Design the piece that keeps a ball screw's thrust bearings in their seat when the screw pushes its load away from them, with up to 1,044 N.

Everything is centred on the screw axis. The outer rings are 22 mm in diameter and stand 0.2 to 0.7 mm out of a 26 mm square housing with 3.5 mm corner radii. The housing has four M3 threads on a 28 mm circle, on its diagonals. The inner rings, 12.5 mm across, turn. So does a lock nut of 15.6 mm diameter that starts 2 mm behind the rings' face. A pulley turns 8.7 mm behind that face and covers the screws. Later a motor plate is slipped over the housing from this side; its opening is 26.1 mm high.

It runs indoors, in a closed box. We build 1,000 modules a year.

The retainer bridges a gap of up to 0.7 mm and must press on the rings, not on the housing. So it is a flat plate that has to be stiff: 4 mm S235, laser-cut, drilled in a jig and blackened.

Four M3 screws at 0.6 N m give about 1 kN each, 4 kN against the 1,044 N thrust. Each screw sits 3 mm outside the ring's rim, 3.3 mm from where the plate rests, and bends about 17 mm of plate: 3,300 N mm / 45 mm³ = 73 MPa, far below yield.

The outline is a 25.4 mm square, a little inside the 26 mm housing. On a full 26 mm the motor plate could catch: the opening would leave 0.05 mm a side, but the retainer can sit 0.2 mm off centre on its screws, in 3.4 mm holes. The smaller square leaves 0.35 mm a side for that play and for the cutting and drilling. Its corners, at 3.2 mm radius, keep 0.9 mm of steel outside the screw holes. The 17 mm hole leaves 0.7 mm round the lock nut. The plate covers the outer 2.5 mm of the bearing, but rests only on the outer ring's own face, about 0.9 mm wide inside the rim's 0.3 mm chamfer; the shield inside it lies deeper. Plate and cap heads together take 7 mm of the 8.7 mm in front of the pulley.

The model, in CadQuery:

```python
"""Bearing retainer."""

import math
import cadquery as cq

CLEARANCE = {2: 2.4, 3: 3.4, 4: 4.5}
RETAINER_AF, RETAINER_R = 25.4, 3.2  # 0.3 inside the housing all round, so that the motor plate slips over
SHOULDER_D = 17
RETAINER_T, RETAINER_PCD = 4, 28


def cross_holes(pcd, angle):
    """Four (y, z) on a circle, at an angle above and below the level."""
    y, z = pcd / 2 * math.cos(math.radians(angle)), pcd / 2 * math.sin(math.radians(angle))
    return [(y, z), (-y, z), (-y, -z), (y, -z)]


RETAINER_SCREWS = cross_holes(RETAINER_PCD, 45)

retainer = (
    cq.Workplane("XY")
    .rect(RETAINER_AF, RETAINER_AF)
    .extrude(RETAINER_T)
    .edges("|Z")
    .fillet(RETAINER_R)
    .faces(">Z")
    .workplane(origin=(0, 0, RETAINER_T))
    .hole(SHOULDER_D)
    .faces(">Z")
    .workplane(origin=(0, 0, RETAINER_T))
    .pushPoints(RETAINER_SCREWS)
    .hole(CLEARANCE[3])
)

result = retainer
```
